The slotted yoke in our cryopump's drive slides up and down with a round rod and could swivel about its axis. A fixed part behind the yoke has to prevent that. Distances are from the inner face of the rear cover, along the crank's axis.

- Cover: flat, with one M5 tapped hole on the crank's axis, 9 mm deep.
- Yoke: its steel back face runs at 38 mm. It is 58 mm wide and travels 20 mm at 72 rpm. Level with the crank's axis, its back is solid from 19 to 28 mm on either side throughout the stroke.
- Swivel: less than 1° either way, without rubbing in normal running.
- Crank pin: its end lies flush with the yoke's back and sweeps a 25 mm circle.
- Room: a fixed bush reaches up to 33 mm below the crank's axis.
- Contact load: a few newtons.
- Dry helium, 20 to 70 °C, no grease.
- Quantity: 300 a year.

One stop behind the yoke is enough, because whichever way it swivels, one of its ends moves back. A ring catches both ends and works at any angle, so a single central screw can hold it.

The part is a cup turned from acetal rod, which slides on steel without grease. Its rim is 52 mm outside, so it meets the yoke near its ends, on solid metal throughout the stroke. The 40 mm bore clears the crank pin's 25 mm circle.

At 37.7 mm long it leaves a 0.3 mm gap. The yoke can then turn 0.3 / 25.5 rad, or 0.7°. The gap also allows for heat: acetal grows 37.7 × 0.00011 × 50 K = 0.2 mm between 20 and 70 °C, so the rim still stands clear.

The 8.5 mm floor has a 5.5 mm hole. An M5 × 16 screw reaches 7.5 mm into the cover's thread, with its head deep inside the cup. The rim's edges have 0.5 mm chamfers, so that they don't scrape the moving yoke.

The model, in build123d:

```python
"""Yoke steady. Stands behind the yoke and keeps it from swivelling about the rod."""

from build123d import *

EDGE = 0.5
CLEAR = {3: 3.4, 4: 4.5, 5: 5.5, 6: 6.4}  # screw: clearance hole
JOINT = 48
LID_SPIGOT = 5
YOKE_T = 10
STEADY_D = 52
STEADY_BORE = 40
STEADY_FLOOR = 8.5
STEADY_GAP = 0.3
STEADY_L = JOINT - LID_SPIGOT - YOKE_T / 2 - STEADY_GAP


def boss(d, z0, z1, at=((0, 0),), plane=Plane.XY, mode=Mode.ADD):
    with BuildSketch(plane.offset(z0)) as sketch:
        with Locations(*at):
            Circle(d / 2)
    extrude(sketch.sketch, z1 - z0, mode=mode)


def hole(d, z0, z1, at=((0, 0),), plane=Plane.XY):
    boss(d, z0, z1, at, plane, Mode.SUBTRACT)


def rims(part, *circles):
    """The round edges with these diameters and heights."""
    return [e for e in part.edges().filter_by(GeomType.CIRCLE)
            if any(abs(2 * e.radius - d) + abs(e.arc_center.Z - z) < 0.001 for d, z in circles)]


def tube(d, bore, length):
    with BuildPart() as part:
        boss(d, 0, length)
        hole(bore, 0, length)
    return part.part


with BuildPart() as part:
    add(tube(STEADY_D, CLEAR[5], STEADY_L))
    hole(STEADY_BORE, STEADY_FLOOR, STEADY_L)
    chamfer(rims(part, (STEADY_D, STEADY_L), (STEADY_BORE, STEADY_L)), EDGE)

result = part.part
```
